On the right of a floor-standing tissue processor, a cheek closes the ends of the front and top covers and carries the right-hand pivot of the wax oven's flap; 400 a year, with €90,000 of tooling money for the whole machine. With y back and z up from the floor under the middle of the front, the covers end at x 280 and pass through (y, z) (-3, 634), (23, 811), (70, 935), (150, 1,044), (245, 1,089) and (525, 1,105). The cheek lies on a side panel at x 290, over M5 nuts at (62, 96) and (169, 953), under snap caps that grip behind a 15 mm washer; a wall at x 259 offers a screw hole at (80, 610), behind an 18 mm hole in the panel, and the flap's damper, 1 N m, has an 8 mm shaft with 6 mm flats at (32.3, 645.8). The panel's edge runs from (52, 65) up through (52, 850) to (156, 1,005), then level to the back; above it a deck reaches out to x 289 and up to z 1,030, and from y 528 back a hood reaches x 290 and z 1,047.

An injection tool for a part 1,042 mm high would take too much of the tooling money, so I cast the cheek in polyurethane in a light tool and paint it. Every feature draws along x, so the tool needs no slides.

The outline runs about 3 mm outside the covers and hides their ends, except at its rounded rear corner. Along the front and top the cheek is 18 mm thick and stops 2 mm short of the covers. Over the side panel it is relieved to 10 mm.

The damper's shaft sits in a blind socket 12 mm deep. Flats 6.2 mm apart stop it turning, and 6 mm of resin remains outside. The M5 bolts are more than 300 mm from this pivot, so a 16 mm boss reaches in to the wall close by and is screwed there.

Each bolt seats on a 12 mm island in a 20 mm recess. The washer overhangs the island by 1.5 mm, which gives the cap an edge to snap behind.

The model, in CadQuery:

```python
"""Right cheek."""

import math
import cadquery as cq

FRAME_T = 1.9
OUTER = 300
SKIN = 290
CHEEK_IN = 282
INNER = 257
WALL_OUT = INNER + FRAME_T
HOOD_Z = 1047
CHEEK_FRONT = [(46, 66), (12, 247), (-4, 400), (-9, 535), (-4, 670), (14, 786), (45, 886), (81, 962), (125, 1025), (180, 1069), (244, 1092), (327, 1103), (420, 1107), (507, 1108)]
CHEEK_BACK = [(529, 1040), (519, 998), (491, 965), (427, 936), (352, 914), (287, 888), (226, 838), (173, 767), (134, 680), (109, 560), (99, 420), (94, 247), (91, 66)]
FLAP_ARC = [(-3, 634), (6, 725), (23, 811)]
CHEEK_SCREWS = [(62, 96), (169, 953)]
CHEEK_SEAT = 295.2
CHEEK_BOSS = (80, 610)  # steadies the cheek at the pivot of the flap
OVEN_Z = 657
OVEN_LIP = 44
FLAP_BACK = 43.5
DAMPER_FLATS = 6
FLAP_HEEL = (OVEN_Z - FLAP_ARC[0][1] + FLAP_BACK - OVEN_LIP) / 2  # open, the flap stops on the oven's lip and lies flush with its floor
FLAP_PIVOT = FLAP_BACK - FLAP_HEEL, OVEN_Z - FLAP_HEEL


def on_x(x, points):
    return [cq.Vector(x, y, z) for y, z in points]


def side(x):
    return cq.Workplane("YZ", origin=(x, 0, 0))


def pegs(x, points, d, length):
    return side(x).pushPoints(points).circle(d / 2).extrude(length)


def foot_corner(edge, low, high, radius):
    """Parameter on the edge and arc of the round between it and the foot of the cheek."""
    foot = CHEEK_FRONT[0][1]

    def centre(u):
        t = edge.tangentAt(u, mode="parameter")
        return edge.positionAt(u, mode="parameter") + cq.Vector(0, t.z, -t.y) * radius

    for _ in range(60):
        u = (low + high) / 2
        if centre(u).z < foot + radius:
            low = u
        else:
            high = u

    c = centre(u)
    start = edge.positionAt(u, mode="parameter")
    end = cq.Vector(c.x, c.y, foot)
    middle = c + ((start - c) + (end - c)).normalized() * radius
    return u, cq.Edge.makeThreePointArc(start, middle, end)


def cheek_outline():
    front = cq.Edge.makeSpline(on_x(CHEEK_IN, CHEEK_FRONT), tangents=on_x(0, [(-0.25, 1), (1, 0)]), scale=False)
    back = cq.Edge.makeSpline(on_x(CHEEK_IN, CHEEK_BACK), tangents=on_x(0, [(0, -1), (0, -1)]), scale=False)
    front_u, front_arc = foot_corner(front, front.paramAt(0), front.paramAt(0.1), 5)
    back_u, back_arc = foot_corner(back, back.paramAt(1), back.paramAt(0.9), 5)
    front = front.trim(front_u, front.paramAt(1))
    back = back.trim(back.paramAt(0), back_u)

    bend = 22 * math.sqrt(0.5)
    middle, end = on_x(CHEEK_IN, [(507 + bend, 1086 + bend), (529, 1086)])
    return cq.Wire.assembleEdges(
        [
            front,
            cq.Edge.makeThreePointArc(front.endPoint(), middle, end),
            cq.Edge.makeLine(end, back.startPoint()),
            back,
            back_arc,
            cq.Edge.makeLine(back_arc.endPoint(), front_arc.endPoint()),
            front_arc,
        ]
    )


def make_right_cheek():
    cheek = side(CHEEK_IN).add(cheek_outline()).toPending().extrude(OUTER - CHEEK_IN)
    cheek = cheek.faces(">X").edges().fillet(3)

    # The rebate takes the side panel, the deck and the hood.
    rebate = (
        side(CHEEK_IN)
        .polyline([(51, 60), (540, 60), (540, HOOD_Z + 1), (526, HOOD_Z + 1), (526, 1032), (154, 1032), (154, 1006), (51, 851)])
        .close()
        .extrude(SKIN - CHEEK_IN)
    )
    cheek = cheek.cut(rebate)

    cheek = cheek.cut(pegs(SKIN + 3, CHEEK_SCREWS, 20, 10))
    cheek = cheek.union(pegs(SKIN, CHEEK_SCREWS, 12, CHEEK_SEAT - SKIN))
    cheek = cheek.cut(pegs(SKIN, CHEEK_SCREWS, 6.5, 10))

    boss = (
        cq.Workplane(cq.Plane(origin=(SKIN, *CHEEK_BOSS), xDir=(0, 1, 0), normal=(-1, 0, 0)))
        .circle(8)
        .extrude(SKIN - WALL_OUT, taper=1.5)
    )
    cheek = cheek.union(boss)
    cheek = cheek.cut(pegs(WALL_OUT, [CHEEK_BOSS], 3.4, 16))

    # keys the damper's shaft
    flats = side(CHEEK_IN).center(*FLAP_PIVOT).rect(DAMPER_FLATS + 0.2, 10).extrude(12)
    key = pegs(CHEEK_IN, [FLAP_PIVOT], 8.2, 12).intersect(flats)
    return cheek.cut(key)


result = make_right_cheek()
```
